- Middle reduction of a small servo: takes 39:10 from one gear and passes 9:32 to another. Both of these turn on one axis, 6.225 mm away.
- Datum: underside of this gear's wheel, on its axis.
- Driver: module 0.25, 10 teeth, shift 0.4, 20°, tip diameter 3.18, from −0.3 to 1.4.
- Driven wheel: module 0.3, 32 teeth, shift −0.2, 20°, tip diameter 10.08, from 1.6 to 3.8.
- Pin: fixed steel, 1.0 mm. A 2.3 mm boss surrounds it up to 0.55, on a hood at −0.3. The thrust face above is at 4.25.
- Side walls 10.5 mm apart.
- At stall: 30 N mm, 20 N at the driven wheel. About 930 rpm, greased, humid air.
- 100,000 a year.

At stall the nine-tooth pinion carries 20 N on 2.2 mm of face, an estimated 60 to 75 MPa. Moist plain nylon bears about 45, so the gear is moulded in PA6-GF30. The pinion has 0.6 mm of plastic between root and bore, enough for the filled grade.

The wheel has 39 teeth, is 10.25 mm across and 1.3 mm thick. The driven wheel passes 0.3 mm above it. A recess 0.6 mm deep takes the pin's boss, so the gear sits low and the pin still has a deep seat. It floats 0.15 mm between boss and roof, where a 1.9 mm nose takes the thrust.

The nine-tooth pinion is shifted by 0.45 against undercut. Its roots are fully rounded, since a sharp root would raise the stress. Three pin gates lie in 0.2 mm dimples in the underside, clear of the hood. The bore has 0.03 mm of play on the pin.

CAD program (CadQuery, mm):

```python
"""Second gear."""

import math
import cadquery as cq

lead_in = 0.15
stages = [(0.2, 9, 50, 0.45, -0.55, 20), (0.25, 10, 39, 0.4, 0, 20), (0.3, 9, 32, 0.45, -0.2, 20), (0.45, 8, 21, 0.3, -0.3, 25)]
backlash = [(0.06, 0.12), (0, 0.12), (0.07, 0.03), (0.03, 0.07)]  # in modules, off the teeth of pinion and wheel; the nylon swells into it
root_room, pinion_topping, root_round = 0.25, 0.05, 0.5  # in modules
motor_root_room = 0.4  # in modules: the motor's pinion has deep fine-pitch roots, since the first wheel's tips swell into them
centres = [m * ((pinion + wheel) / 2 + pinion_shift + wheel_shift) for m, pinion, wheel, pinion_shift, wheel_shift, _ in stages]
wheel_z = [15.95, 18.3, 19.9, 22.4]  # underside of each wheel
wheel_t = [0.9, 1.3, 2.2, 3.9]  # face widths
tip_room = 0.15
end_pin_d = 1.0
bore_play = 0.03
end_bore = end_pin_d + bore_play
second_top_z, second_recess = 22.45, 0.6  # the recess takes the end pin's boss
nose_d, nose_h = 1.9, 0.15  # plain thrust faces on the pinions of the first and second gear
gate_r, gates, dimple_d, dimple_depth = 2.6, 3, 1.3, 0.2  # each gear has a ring of pin gates, sunk into its underside
hood_boss_d = 2.3


def polar(radius, angle):
    return (radius * math.cos(angle), radius * math.sin(angle))


def tip_radius(stage, pinion=False):
    m, z_pinion, z_wheel, pinion_shift, wheel_shift, _ = stages[stage]
    return m * (z_pinion / 2 + 1 + pinion_shift - pinion_topping if pinion else z_wheel / 2 + 1 + wheel_shift)


def teeth(stage, z, facing, pinion=False):
    """Involute teeth of one stage, with fully rounded roots. A pinion turns a tooth, a wheel a gap, to its mate at the angle facing."""
    m, z_pinion, z_wheel, pinion_shift, wheel_shift, pressure_angle = stages[stage]
    count, shift = (z_pinion, pinion_shift) if pinion else (z_wheel, wheel_shift)
    thinning = backlash[stage][0 if pinion else 1]
    alpha, pitch = math.radians(pressure_angle), 2 * math.pi / count
    base_r, tip_r = m * count / 2 * math.cos(alpha), tip_radius(stage, pinion)
    root_r = centres[stage] - tip_radius(stage, not pinion) - m * (motor_root_room if pinion and stage == 0 else root_room)
    at_base = (math.pi / 2 + 2 * shift * math.tan(alpha) - thinning) / count + math.tan(alpha) - alpha
    first, last = (math.sqrt(max((r / base_r) ** 2 - 1, 0)) for r in (root_r + m * root_round, tip_r))
    rolls = [first + (last - first) * math.sqrt(k / 4) for k in range(5)]
    flank = [(base_r * math.hypot(1, t), at_base - t + math.atan(t)) for t in rolls]
    start = math.radians(facing) + (0 if pinion else 0.5) * pitch
    outline = cq.Workplane("XY", origin=(0, 0, z)).moveTo(*polar(flank[0][0], start - flank[0][1]))
    for k in range(count):
        a = start + k * pitch
        rising = [polar(r, a - half) for r, half in flank]
        falling = [polar(r, a + half) for r, half in reversed(flank)]
        outline = (
            outline.spline(rising[1:], includeCurrent=True)
            .threePointArc(polar(tip_r, a), falling[0])
            .spline(falling[1:], includeCurrent=True)
            .threePointArc(polar(root_r, a + pitch / 2), polar(flank[0][0], a + pitch - flank[0][1]))
        )
    return outline.close()


def dimples():
    """The hollows in a wheel's underside that keep the stubs of its gates off its neighbours."""
    cone = cq.Solid.makeCone(dimple_d / 2, dimple_d / 2 - dimple_depth, dimple_depth)
    return cq.Workplane("XY").polarArray(gate_r, 0, 360, gates).eachpoint(lambda loc: cone.moved(loc), True)


def rims(part, diameter, *heights):
    """The round edges of that diameter at those heights."""
    return part.edges("%CIRCLE").filter(
        lambda e: abs(2 * e.radius() - diameter) < 0.012 and any(abs(e.Center().z - z) < 1e-3 for z in heights)
    )


top = second_top_z - wheel_z[1]
gear = (
    teeth(1, 0, 0).extrude(wheel_t[1])
    .union(teeth(2, wheel_t[1], 0, pinion=True).extrude(top - nose_h - wheel_t[1]))
    .union(cq.Workplane("XY").circle(nose_d / 2).extrude(top))
    .cut(cq.Workplane("XY").circle(hood_boss_d / 2 + tip_room).extrude(second_recess))
    .cut(dimples())
    .cut(cq.Workplane("XY").circle(end_bore / 2).extrude(top))
)
gear = rims(gear, end_bore, second_recess).chamfer(lead_in)

result = gear
```
